Four hand grips on a home exercise machine end in open steel tubes. Each needs a cap that closes the tube and finishes the rubber.

- Datum: the tube's end. The tube is 25 mm across and painted.
- The rubber grip, 32 mm across, stops 15 mm short of the tube's end. The cap must meet it and hide its cut edge.
- The cap has to come off with a hand tool when a worn grip is replaced, and it must not turn or work loose under a sliding palm.
- It is touched at every use, by sweaty hands. No sharp edges, no coating that can wear through, and a bright look.
- No more than 10 mm may stand out beyond the tube's end.
- Needed: 8,000 a year.

A bright surface that sweat does not rust and that has no coating to lose points to solid aluminium. I turn the cap from 6061-T6 bar and polish it.

It is 33 mm across, 1 mm more than the rubber, so seen from the end it hides the grip's cut edge. From the side only the outer 0.5 mm shows, in the groove of the rim's chamfer. The bore is 25.5 mm, which slides over the painted tube, and 15 mm deep, so the cap bottoms on the tube just as its rim reaches the rubber. A 3 mm end wall closes it, for 18 mm in all, and only those 3 mm stand out beyond the tube. The outer edges have 1 mm chamfers for the palm.

One M3 set screw, 5 mm from the open rim, locks it against turning and pulling. The wall there is 3.75 mm, so a 4 mm screw reaches the tube and still ends about flush with the outside. Loosening it with a hex key frees the cap.

The part in OpenSCAD (millimetres):

```openscad
// Grip cap. z = 0 is the open rim, against the rubber; the tube's end lies at z = 15, and z points out of the tube.

$fn = 96;

HANDLE_D = 25;
GRIP_D = 32;
RING_L = 10;
CAP_L = 18;
CAP_END = 3;
FITTING_D = GRIP_D + 1;
GRIP_BORE = HANDLE_D + 0.5;
GRIP_SCREW = 3;
length = CAP_L;
end = CAP_END;
chamfer = 1;
eps = 0.01;

module part() {
    difference() {
        rotate_extrude()
            polygon([
                [0, 0],
                [FITTING_D / 2 - chamfer, 0],
                [FITTING_D / 2, chamfer],
                [FITTING_D / 2, length - chamfer],
                [FITTING_D / 2 - chamfer, length],
                [0, length]
            ]);
        translate([0, 0, -eps])
            cylinder(d = GRIP_BORE, h = length - end + eps);
    }
}

module screw() {
    translate([0, 0, RING_L / 2])
        rotate([0, 90, 0])
            cylinder(d = GRIP_SCREW, h = GRIP_D);
}

difference() {
    part();
    screw();
}
```
